- Joins the two driven wheels of a rail cart, so that one motor turns and one brake holds both.
- Each end carries the hub of a gear coupling: bore 55 mm H7, 90 mm long, 80 mm outside, with a keyway for a key 16 × 10 × 80 mm.
- Measured from one hub's outer face, the other's lies at 570 mm.
- The couplings take up errors of angle and length, and support the shaft; there is no other bearing.
- Torque: normally half of the drive's, but the full 2.07 kN m peak if one wheel loses its grip. It reverses.
- 18.5 rpm, dusty air, 100 a year.
- It should come out by hand once the couplings are unbolted, with 6 kg of coupling on each end.

Torsion is the only real load, and at 18.5 rpm balance doesn't matter, so a solid bar is enough. C45 bright bar of 60 mm keeps its drawn surface over the middle 390 mm. Only the two 90 mm ends are turned, then ground to 55.04 mm.

At the full peak those ends see 16 × 2.07 kN m / (π × 55³) = 63 MPa, keyseats not counted. The step from 60 mm leaves a 2.5 mm shoulder that stops each hub flush with the shaft's end.

The 0.04 mm press fit in a hub of 80 mm holds roughly 1.8 kN m at a friction of 0.12, if the bore is exactly 55 mm. H7 lets it be 0.03 mm larger, and the 0.01 mm that is left holds only a quarter of that, 0.45 kN m. An 80 mm keyseat, 6 mm deep, adds a positive drive at each end, and both keyseats lie on the same side. In the loosest hub the key takes the other 1.62 kN m of the peak: 59 kN on 4 × 64 mm of its flank, or 230 MPa, against a yield of about 300 MPa for C45.

A tube could be lighter, but it would need welded or plugged ends for the keys. This bar weighs about 12 kg, or 24 kg with the coupling halves. That is too much for one person reaching under the cart: two lower it by hand, with blocks set under it before the last bolts come out, because nothing else holds it up.

CAD program (FreeCAD, mm):

```python
"""Cross shaft."""

import FreeCAD as App
import Part
from FreeCAD import Vector

AXLE_SEAL = (60, 80, 8)
SMALL_PRESS = 0.04
LINE_BORE = 55
COUPLING_KEY = (16, 10, 80, 6, 4.3)
KEY_R = 0.5  # in the corners of keyseats and keyways
REDUCER_Y = 500
HALF_H = 88
REDUCER_H = 2 * HALF_H
HOLLOW_PROUD = 3
COUPLING_L = 100
GEAR_HUB_L = 90
GEAR_HUB_GAP = 8
HOLLOW_END_Y = REDUCER_Y - REDUCER_H - HOLLOW_PROUD
COUPLING_YS = (HOLLOW_END_Y - COUPLING_L, -365)  # the joint faces
CROSS_L = COUPLING_YS[0] - COUPLING_YS[1] - 2 * GEAR_HUB_GAP
CROSS_SHAFT = [(LINE_BORE + SMALL_PRESS, 0, GEAR_HUB_L), (AXLE_SEAL[0], GEAR_HUB_L, CROSS_L - GEAR_HUB_L), (LINE_BORE + SMALL_PRESS, CROSS_L - GEAR_HUB_L, CROSS_L)]
CROSS_KEYSEATS = [(COUPLING_KEY, LINE_BORE, z) for z in (GEAR_HUB_L / 2, CROSS_L - GEAR_HUB_L / 2)]


def half_section(points):
    """The face that a round piece is revolved from: corners as (radius, z)."""
    corners = [Vector(r, 0, z) for r, z in points]
    return Part.Face(Part.makePolygon(corners + corners[:1]))


def shaft_outline(steps, lead=1.0):
    """Corners (radius, z) of a stepped shaft, with a lead-in on each step that a part slides over."""
    points = []
    for k, (d, low, high) in enumerate(steps):
        below = d - steps[k - 1][0] if k else d
        above = d - steps[k + 1][0] if k + 1 < len(steps) else d
        for rise, z, way in ((below, low, 1), (above, high, -1)):
            c = min(lead if rise == d else lead / 2, rise / 4)
            points += [(d / 2 - c, z), (d / 2, z + way * c)][::way] if rise > 0 else [(d / 2, z)]
    return points


def solid_shaft(steps):
    section = half_section([(0, steps[0][1]), *shaft_outline(steps), (0, steps[-1][2])])
    return section.revolve(Vector(0, 0, 0), Vector(0, 0, 1), 360)


def keyseat(key, d, z):
    """The room of a key in a shaft along z, open toward +x."""
    x = d / 2 - key[3]
    r = key[0] / 2
    low, high = z - key[2] / 2 + r, z + key[2] / 2 - r
    slot = Part.Wire([
        Part.LineSegment(Vector(x, r, low), Vector(x, r, high)).toShape(),
        Part.Arc(Vector(x, r, high), Vector(x, 0, high + r), Vector(x, -r, high)).toShape(),
        Part.LineSegment(Vector(x, -r, high), Vector(x, -r, low)).toShape(),
        Part.Arc(Vector(x, -r, low), Vector(x, 0, low - r), Vector(x, r, low)).toShape(),
    ])
    room = Part.Face(slot).extrude(Vector(key[3] + 1, 0, 0))
    floor_edges = [e for e in room.Edges if abs(e.CenterOfMass.x - x) < 0.001]
    return room.makeFillet(KEY_R, floor_edges)


shaft = solid_shaft(CROSS_SHAFT)
for seat in CROSS_KEYSEATS:
    shaft = shaft.cut(keyseat(*seat))

result = shaft
Part.show(result)
```
